We need the fixed axle that a driven wheel of the field robot turns on. It doesn't rotate.

Measure z outward from the leg-side face of the gear plate. A 12 mm reamed sleeve in the leg spans z = −43 to 0, and the plate's 12 mm hole 0 to 4. A loose spacer fills 4 to 18. Ball bearings of 12 x 28 x 8 sit at 18 to 26 and 135 to 143, inside a hub bored 25 between them. Another spacer fills 143 to 168. An M10 lock nut on a 2 mm washer closes each end; the nuts are 11.4 high.

The wheel's middle is at z = 112 and its radius is 135. The worst case is a turn on the spot: 235 N upward and 140 N sideways at the ground. Mud and rain get at the ends. Eighty a year.

The worst section is where the axle leaves the leg, at z = 0. There the moment is 235 x 112 + 140 x 135 = 45 N m, which puts 270 MPa in a 12 mm bar. Mild steel would yield, so I take 42CrMo4, turned.

Between the bearings the axle grows to 15 mm. Its two shoulders, at 26 and 135, set the inner rings 109 mm apart, so both nuts can be pulled tight without loading the balls. The bearing seats are 12.00. From the leg up to 1 mm short of the inner bearing it is 11.95, so it slides through sleeve, plate and spacer.

Both 12 mm lengths stop 1 mm short of the stack's ends, so each nut clamps the stack and not the axle's shoulder. The M10 studs are 16 mm long, enough for washer and full lock nut, with a 7.8 mm relief groove at the root of each thread. The whole axle is 241 mm long. Zinc of 8 µm keeps rust off, with the fits masked.

CAD program (CadQuery, mm):

```python
"""Axle."""

import cadquery as cq

TUBE = 25
STRAP_T = 3
STRAP_GAP = 12
PLATE_T = 4
BEARING_BORE = 12
BEARING_W = 8
SPACER_L = 14
HUB_END = 143
INNER_BEARING_AT, OUTER_BEARING_AT = PLATE_T + SPACER_L, HUB_END - BEARING_W
DRIVE_OUT = TUBE / 2 + STRAP_T + STRAP_GAP  # from the leg's middle to the gear plate
SLEEVE_L, AXLE_D, AXLE_STUD = DRIVE_OUT + TUBE / 2 + STRAP_T, 15, 16
BLOCK_H = 24
OUTER_SPACER_L = BLOCK_H + 1

AXLE_INNER, AXLE_OUTER = 1 - SLEEVE_L, HUB_END + OUTER_SPACER_L - 1  # the studs' shoulders
# (diameter, z) along the shaft
AXLE = [
    (0, AXLE_INNER - AXLE_STUD),
    (8, AXLE_INNER - AXLE_STUD),
    (10, AXLE_INNER - AXLE_STUD + 1),
    (10, AXLE_INNER - 2.5),
    (7.8, AXLE_INNER - 2.5),
    (7.8, AXLE_INNER),
    (BEARING_BORE - 0.05, AXLE_INNER),
    (BEARING_BORE - 0.05, INNER_BEARING_AT - 1),
    (BEARING_BORE, INNER_BEARING_AT - 1),
    (BEARING_BORE, INNER_BEARING_AT + BEARING_W),
    (AXLE_D, INNER_BEARING_AT + BEARING_W),
    (AXLE_D, OUTER_BEARING_AT),
    (BEARING_BORE, OUTER_BEARING_AT),
    (BEARING_BORE, AXLE_OUTER),
    (7.8, AXLE_OUTER),
    (7.8, AXLE_OUTER + 2.5),
    (10, AXLE_OUTER + 2.5),
    (10, AXLE_OUTER + AXLE_STUD - 1),
    (8, AXLE_OUTER + AXLE_STUD),
    (0, AXLE_OUTER + AXLE_STUD),
]

result = (
    cq.Workplane("XZ")
    .polyline([(d / 2, z) for d, z in AXLE])
    .close()
    .revolve(360, (0, 0, 0), (0, 1, 0))
)
```
